This plate is one long side of an open box frame for a small tracked chassis, and carries the bearings of two 15 mm axles; 1,000 are needed a year, for use in snow and wet grit. From the plate's middle, each axle must adjust between 132 and 138 mm toward its end, in a pair of flange bearings clamped back to back on the two faces (flange 113 × 60 mm with a 51 mm wide hollow in its back, M10 or M8 bolts 90 mm apart along the plate), while a 10 mm thick, 144 mm high end plate joins the inner face flush with each end. A landing puts 700 N upward on each wheel, 67 mm out from the plate's outer face, and the bearings are held in position by the friction of their bolts.

All the features lie in one plane, so the plate is laser cut from 5 mm S235, with no press tool to pay for.

The length follows from the bearing at full travel: 138 mm, plus 56.5 mm to the tip of its ear, 1.5 mm clearance and the 10 mm end plate make 206 mm, or 412 mm in all. The height matches the end plates' 144 mm.

Each pair of bearings gets three slots with 6 mm of travel. The 30 mm wide axle slot reaches at most 21 mm from the bearing's centre, inside the 25.5 mm radius of the flange's hollow, so it takes nothing from the clamped seat. The bolt slots are 11 mm wide and pass both bolt sizes.

The pattern is symmetrical, so one plate serves either side. There is also a 20 mm hole in the middle. The plate is painted after welding, its bearing seats masked. Landing stress is estimated at 80 to 110 MPa against 140 allowed, and is still to be tested.

CAD program (build123d, mm):

```python
"""Side plate."""

from build123d import *

AXLE_SPACING = 268
FRAME_L = 412  # so that the bearings have room to take up the track
FRAME_H = 144
SIDE_T = 5
SPARE_HOLE = 20
AXLE_HOLE = 30
BOLT_HOLE = 11
SLACKEN, TIGHTEN = 2, 4  # each axle slides so far in its slots, for tracks from 1 % short to 1 % long
SLOT_X, SLOT_TRAVEL = (AXLE_SPACING + TIGHTEN - SLACKEN) / 2, SLACKEN + TIGHTEN
EDGE_BREAK = 0.4
FLANGE_BOLTS = 90
EARS = (-FLANGE_BOLTS / 2, FLANGE_BOLTS / 2)

with BuildPart() as plate:
    with BuildSketch():
        Rectangle(FRAME_L, FRAME_H)
        Circle(SPARE_HOLE / 2, mode=Mode.SUBTRACT)
    extrude(amount=SIDE_T)
    chamfer(plate.edges().filter_by(Plane.XY), EDGE_BREAK)
    with BuildSketch():
        with Locations((-SLOT_X, 0), (SLOT_X, 0)):
            SlotCenterToCenter(SLOT_TRAVEL, AXLE_HOLE)
            with Locations(*((x, 0) for x in EARS)):
                SlotCenterToCenter(SLOT_TRAVEL, BOLT_HOLE)
    extrude(amount=SIDE_T, mode=Mode.SUBTRACT)

result = plate.part
```
